Between the cylinder and the jaw head of an air gripper sits one piece that joins them. Distances run forward from the cylinder's front face, and sideways from its axis.

- Cylinder: a spigot 13.85 mm across and 2 mm long, to be centred on. A rod seal lies open in its end and must be kept in. M4 threads, 8 mm deep, lie 14 mm to each side.
- Rod: 8 mm, sliding through the middle.
- Two side plates, 37 mm wide, with inner faces 19 mm apart. Each is held by two M5 countersunk screws, 5.7 mm forward and 7.5 mm to each side. Their heads come 0.35 mm through the plates. Both plates must line up with each other.
- Moving parts come back to 12.8 mm.
- The head pulls forward with up to 220 N.
- 40,000 a year.

The outline is a plain rectangle, 37 x 19 mm, so the block is sawn from aluminium bar at 9.5 mm and then drilled and tapped.

A 14 mm recess, 2.1 mm deep, drops over the spigot. Its floor has only an 8.5 mm hole for the rod, and so it keeps the seal in.

The M5 holes are tapped right through in one set-up. The same two axes then place both plates, and no dowels are needed. Their mouths open to 6 mm to clear the screw heads.

Space is tight round these holes: 0.75 mm remains to the rod's hole. The M4 screws to the cylinder therefore have low heads in counterbores 7.5 mm across and only 2 mm deep, which leaves 0.79 mm to the M5 holes. The heads stand 0.8 mm proud, still clear of the moving parts. An M4 x 14 screw engages 6.5 mm of thread and carries 110 N.

The model, in CadQuery:

```python
"""Adapter block. x = 0 is the cylinder's front face, and x runs to the rear, so forward is -x."""

import cadquery as cq

LEAD_IN = 0.3
WIDTH = 37
HEIGHT = 24
PILOT_D = 14
ROD_HOLE = 8.5
END_HOLE_Y = 14
PLATE_T = 2.5
GAP = HEIGHT - 2 * PLATE_T
BLOCK_L, BLOCK_EDGE_R, BLOCK_HOLE, BLOCK_CBORE_D, BLOCK_CBORE_L, PILOT_SEAT_L = 9.5, 0.4, 4.5, 7.5, 2, 2.1
PLATE_SCREW_X, PLATE_SCREW_Y, PLATE_SCREW_M = -5.7, 7.5, 5  # tapped right through the block, so the same two holes place both plates
BLOCK_MOUTH = 0.5  # clears the M5 heads, which reach through the plates

PLATE_SCREWS = [(PLATE_SCREW_X, y) for y in (PLATE_SCREW_Y, -PLATE_SCREW_Y)]

piece = cq.Workplane("YZ").rect(WIDTH, GAP).extrude(-BLOCK_L).edges("|X").fillet(BLOCK_EDGE_R)

# pilot seat with its lead-in, and the rod hole
piece = (
    piece.faces(">X").workplane(origin=(0, 0, 0))
    .cboreHole(ROD_HOLE, PILOT_D, PILOT_SEAT_L)
    .faces(">X").edges(cq.selectors.RadiusNthSelector(-1)).chamfer(LEAD_IN)
)

# end holes, counterbored from the front
piece = (
    piece.faces("<X").workplane(origin=(0, 0, 0))
    .pushPoints([(-END_HOLE_Y, 0), (END_HOLE_Y, 0)])
    .cboreHole(BLOCK_HOLE, BLOCK_CBORE_D, BLOCK_CBORE_L)
)

# plate screw holes, with a mouth at each end
piece = (
    piece.faces(">Z").workplane(origin=(0, 0, 0))
    .pushPoints(PLATE_SCREWS)
    .hole(PLATE_SCREW_M)
    .faces("<Z or >Z").edges("%CIRCLE").chamfer(BLOCK_MOUTH)
)

result = piece
```
